Three small pulleys guide solder wire of 0.3 to 1.3 mm through a drawing machine, one at the dry inlet and two sunk in soap emulsion at about 40 °C, and each turns on a 608 bearing (8 × 22 × 7 mm) whose inner ring stands still. The wire must run in the bearing's middle plane, about 20 mm from its axis, at up to 274 m/min or some 2,200 rpm; the worst load is a snagged 1.3 mm wire at the inlet, which breaks at about 80 N and, turned by 84°, presses with 107 N. A tank wall lies 24 mm from one pulley's axis, a 16 mm post begins 5 mm behind the bearing's face, and at 40 machines a year 120 pulleys are needed.

The pulley must run wet, start easily and not mark soft solder. Acetal takes up little water, is light, and gives a smooth groove. At 120 a year a mould wouldn't pay, so it is turned from rod. Groove and bearing seat are cut in one chucking, which keeps them true to each other at 2,200 rpm.

The groove's floor is 39 mm across and 1.2 mm wide. Every wire from 0.3 to 1.3 mm rests on it, with its centre 19.7 to 20.2 mm from the axis. The flanks open to 8 mm at the rim, to catch a wire that wanders. The rim is 44 mm, which leaves 2 mm to the tank's wall.

The bearing is pressed into a 21.85 mm bore, between a shoulder and a circlip in a 23 mm groove. A press of 0.05 mm would be too light for the two sunk pulleys: from 20 to 40 °C the acetal's bore outgrows the bearing by about 0.04 mm, and soaked by about as much again, so the outer ring would come loose and could creep round in its seat, though the circlip would keep it in. The press is therefore 0.15 mm, which leaves some 0.07 mm when warm and wet. The shoulder's 19 mm hole touches only the outer ring. The pulley is 13 mm wide and ends 3 mm behind the bearing, clear of the post.

The part in build123d (millimetres):

```python
"""Wire pulley."""

from build123d import *

B608 = (8, 22, 7)
TANK_PULLEY_D = 44
TANK_PULLEY_R = 20
GUIDE_W = 13
GUIDE_CIRCLIP = (23, 1, 4.2, 2.5, 2, 5.1)


def outline(points, plane=Plane.XY):
    """A closed outline; a third number rounds that corner, or chamfers it if it is negative."""
    with BuildSketch(plane) as sketch:
        with BuildLine():
            Polyline(*[p[:2] for p in points], close=True)
        make_face()
        for p in points:
            if len(p) > 2:
                (fillet if p[2] > 0 else chamfer)(sketch.vertices().sort_by_distance((p[0], p[1], 0))[0], abs(p[2]))
    return sketch.sketch


def half_section(points):
    """Half the section of a turned piece, from (diameter, z) corners."""
    return outline([(p[0] / 2, *p[1:]) for p in points], Plane.XZ)


def bearing_pulley(outside, groove, press):
    """A pulley on one 608 bearing, which lies between a shoulder and a circlip DIN 472."""
    half, seat, bore = GUIDE_W / 2, B608[2] / 2, B608[1] - press
    clip = [(bore, seat + 1.1), (GUIDE_CIRCLIP[0], seat + 1.1), (GUIDE_CIRCLIP[0], seat), (bore, seat)]
    with BuildPart() as pulley:
        revolve(half_section([(19, -half), (outside, -half), *groove, (outside, half), (bore, half), *clip, (bore, -seat), (19, -seat)]), Axis.Z)
    return pulley.part


outside = TANK_PULLEY_D
pitch_r = TANK_PULLEY_R

root = 2 * pitch_r - 1

result = bearing_pulley(outside, [(outside, -4), (root, -0.6), (root, 0.6), (outside, 4)], 0.15)  # warmth and soaking take some 0.08 of the press
```
